Your part is the trigger of a mouse trap: it carries the bait and holds down a sprung bar until a mouse tugs.

It rocks on a fixed rod of 1.2 mm wire; take the rod's axis as datum, y to the rear, z up. The rod lies on a wooden block, across a 12 mm hole centred at y = 1.5. The hole leads down into a tunnel with its roof at z = -9.6, its floor at z = -37.6 and its blind end at y = 11.5. The mouse comes from the front.

The bar is 1.4 mm wire and comes from the front too, at right angles to the rod. It ends at y = 1.2, with its top at z = 9 above the rod, and pushes up with 1.8 N. Its last 4 mm fall 7° to the rear, so that a catch can leave it without pressing it down. A tug of 0.4 N toward the entrance must release it. The part is fitted from above, through the hole. It works in pantries and cellars; 120,000 are needed a year, two for each trap.

A tug forward at the bottom has to move a catch to the rear at the top, so a single wire pivots between the two. It is 1.2 mm low-carbon steel, coppered, and formed in one piece. One turn, 1.6 mm inside, runs loosely on the 1.2 mm rod.

The catch is a short crosswire 9.6 mm above the axis and almost straight over it. The bar's push, square to its sloping tip, then passes only about 1.1 mm from the axis, and a friction of 0.12 is enough to keep the hook in place. It overlaps the bar's end by about 1.2 mm.

The bait hangs some 30 mm below the axis. At a friction of 0.45, on the rod as well as at the catch, the tug is at most 0.45 x 1.8 x 9.6 / 30 = 0.26 N, which leaves room for rougher wire.

At the foot, a crook turns back and up into a pointed 4 mm prong, so a tug draws the bait into the crook. The foot is about 7 mm wide, passes the 12 mm hole, and clears the tunnel's floor by 3 mm.

The part in CadQuery (millimetres):

```python
"""Bait hook."""

import math

import cadquery as cq

HOOK_WIRE, HOOK_X, HOOK_R, HOOK_PITCH, HOOK_BEND = 1.2, -1, 1.4, 1.4, 1.4
CATCH_HEIGHT, CATCH_LEAN, CATCH_HALF, CATCH_KNEE = 9.5, 8, 2.7, 2.5
BAIT_DROP, BAIT_LEAN = 31, 8  # the stem reaches almost to the tunnel's floor
CROOK_R, CROOK_ANGLE = 2.5, 170  # the crook turns back and up, so that a tug draws the bait into it
PRONG, PRONG_POINT = 4, 0.4  # upright point for the bait


def bait_hook_path():
    """Prong, crook, stem, one loose turn round the rod, and the catch that crosses the bar's tip."""
    lean = math.radians(BAIT_LEAN)
    seat = cq.Plane(origin=(HOOK_X, 0, 0), xDir=(0, math.cos(lean), -math.sin(lean)), normal=(1, 0, 0))

    def on_crook(angle):
        a = math.radians(180 + angle)
        return HOOK_R + CROOK_R + CROOK_R * math.cos(a), -BAIT_DROP + CROOK_R * math.sin(a)

    end = math.radians(180 + CROOK_ANGLE)
    x, y = on_crook(CROOK_ANGLE)
    bait = (
        cq.Workplane(seat)
        .moveTo(x - PRONG * math.sin(end), y + PRONG * math.cos(end))
        .lineTo(x, y)
        .threePointArc(on_crook(CROOK_ANGLE / 2), (HOOK_R, -BAIT_DROP))
        .lineTo(HOOK_R, 0)
        .wire()
        .val()
    )

    height = HOOK_PITCH * (1 + (BAIT_LEAN + CATCH_LEAN) / 360)
    turn = cq.Wire.makeHelix(HOOK_PITCH, height, HOOK_R).moved(seat.location)

    lean = math.radians(CATCH_LEAN)
    stem = cq.Vector(0, -math.sin(lean), math.cos(lean))
    start = turn.endPoint()
    knee, top = start + stem * CATCH_KNEE, start + stem * CATCH_HEIGHT
    catch = cq.Wire.makePolygon(
        [start, knee, cq.Vector(CATCH_HALF, top.y, top.z), cq.Vector(-CATCH_HALF, top.y, top.z)]
    ).fillet(HOOK_BEND)

    return cq.Wire.assembleEdges(bait.Edges() + turn.Edges() + catch.Edges())


path = bait_hook_path()

result = (
    cq.Workplane(cq.Plane(origin=path.startPoint(), normal=path.tangentAt(0)))
    .circle(HOOK_WIRE / 2)
    .sweep(path, isFrenet=True, transition="transformed")
    .faces("%PLANE")
    .edges()
    .chamfer(PRONG_POINT)
)
```
